Balls enter a swivel through a hole in its sleeve. Design the piece that closes this hole and lets the balls roll past it. Each cannon takes four; plan for 4,000 a year.

Measure from the swivel's axis. The hole is radial, reamed to 9 mm, and opens on a flat 53 mm out. An M4 thread, 6.2 deep, lies in the same flat, 11 mm from the hole along the axis. Inside, the sleeve's bore has a radius of 38.15. Its ball groove has a radius of 4.12, centred on a 76.02 circle, for 8 mm balls.

The worst ball presses with about 0.45 kN, 41° from the radial direction. The piece must not stand proud of the groove, nor turn in its hole. Stop pins sweep past 58 mm from the axis. A gear case begins 5.8 mm from the hole's centre, on the side away from the thread. Grease surrounds it, with spray outside.

The plug is a short piece of ball race, so it is made of 420 stainless, milled from flat bar and hardened. Shank and seat are ground and the bit of race is lapped.

A 3 mm head stops on the flat and sets the depth. The race is cut on a 76.04 mm circle, which puts it 0.01 mm behind the sleeve's groove: a ball meets a tiny dip, never a step. The shank is 8.98 mm in the 9 mm hole and ends 39.2 mm from the axis, clear of the bore. A grinding wheel can't leave a sharp corner between shank and seat: a radius of only 0.2 mm there would ride on the hole's edge and hold the head 0.14 mm off the flat, and the race as much too far back. So this corner has a relief all round, 0.3 mm deep and 0.5 mm wide, in both shank and seat. Outside it the seat is still 0.5 mm wide at its narrowest.

The head runs out into an ear over the M4 thread. One countersunk screw there stops the plug from turning and holds it against the ball's outward push of 0.34 kN. If the head tips on the ear's end, the screw sees 0.34 × 16.5 / 5.5 = 1.0 kN, or 116 MPa. The rounded end opposite the ear reaches 5.5 mm, which clears the gear case by 0.3 mm.

CAD program (CadQuery, mm):

```python
"""Loading plug. About the swivel's axis. Its head sets the depth, and the screw in its ear keeps its groove in line."""

import cadquery as cq

BALL_CIRCLE = 76.2
RACE_R = 4.12
RACE_OFFSET = 0.18  # between the grooves' centres: the balls bear at 41 degrees, inside the grooves' edges, with 0.06 of radial play
OUTER_RACE = BALL_CIRCLE - RACE_OFFSET
PORT_D, PORT_SEAT = 9, 53  # reamed, in a flat on which the plug's head stops
PLUG_PLAY, PLUG_TIP, PLUG_HEAD_W, PLUG_HEAD_T, PLUG_EAR, PLUG_SCREW = 0.02, 39.2, 11, 3, 11, 4
PLUG_RACE = OUTER_RACE + 0.02  # the plug's end carries the race across the port, and never stands proud of it
RELIEF_T, RELIEF_W, RELIEF_R = 0.3, 0.5, 0.2  # depth, width and corners of the relief between shank and seat, where the grinding wheel runs out
CLEARANCE = {3: 3.4, 4: 4.5, 5: 5.5}


def race_section(circle, z):
    return cq.Workplane("XZ").moveTo(circle / 2, z).circle(RACE_R)


head = (
    cq.Workplane("YZ", origin=(PORT_SEAT, 0, PLUG_EAR / 2))
    .slot2D(PLUG_EAR + PLUG_HEAD_W, PLUG_HEAD_W, 90)
    .extrude(PLUG_HEAD_T)
)
shank = (
    cq.Workplane("YZ", origin=(PLUG_TIP, 0, 0))
    .circle((PORT_D - PLUG_PLAY) / 2)
    .extrude(PORT_SEAT - PLUG_TIP)
)

relief_side = RELIEF_T + RELIEF_W
relief_section = (
    cq.Sketch()
    .rect(relief_side, relief_side)
    .vertices()
    .fillet(RELIEF_R)
    .moved(
        cq.Location(
            (
                PORT_SEAT - RELIEF_W + relief_side / 2,
                (PORT_D - PLUG_PLAY) / 2 - RELIEF_T + relief_side / 2,
                0,
            )
        )
    )
)
relief = cq.Workplane("XZ").placeSketch(relief_section).revolve(360, (0, 0, 0), (1, 0, 0))
race = race_section(PLUG_RACE, 0).revolve(360, (0, 0, 0), (0, 1, 0))

plug = (
    head.union(shank)
    .cut(relief)  # round the shank
    .cut(race)
    .copyWorkplane(cq.Workplane("YZ", origin=(PORT_SEAT + PLUG_HEAD_T, 0, PLUG_EAR)))
    .pushPoints([(0, 0)])
    .cskHole(CLEARANCE[PLUG_SCREW], 2 * 1.12 * PLUG_SCREW, 90, depth=PLUG_HEAD_T)
)

result = plug
```
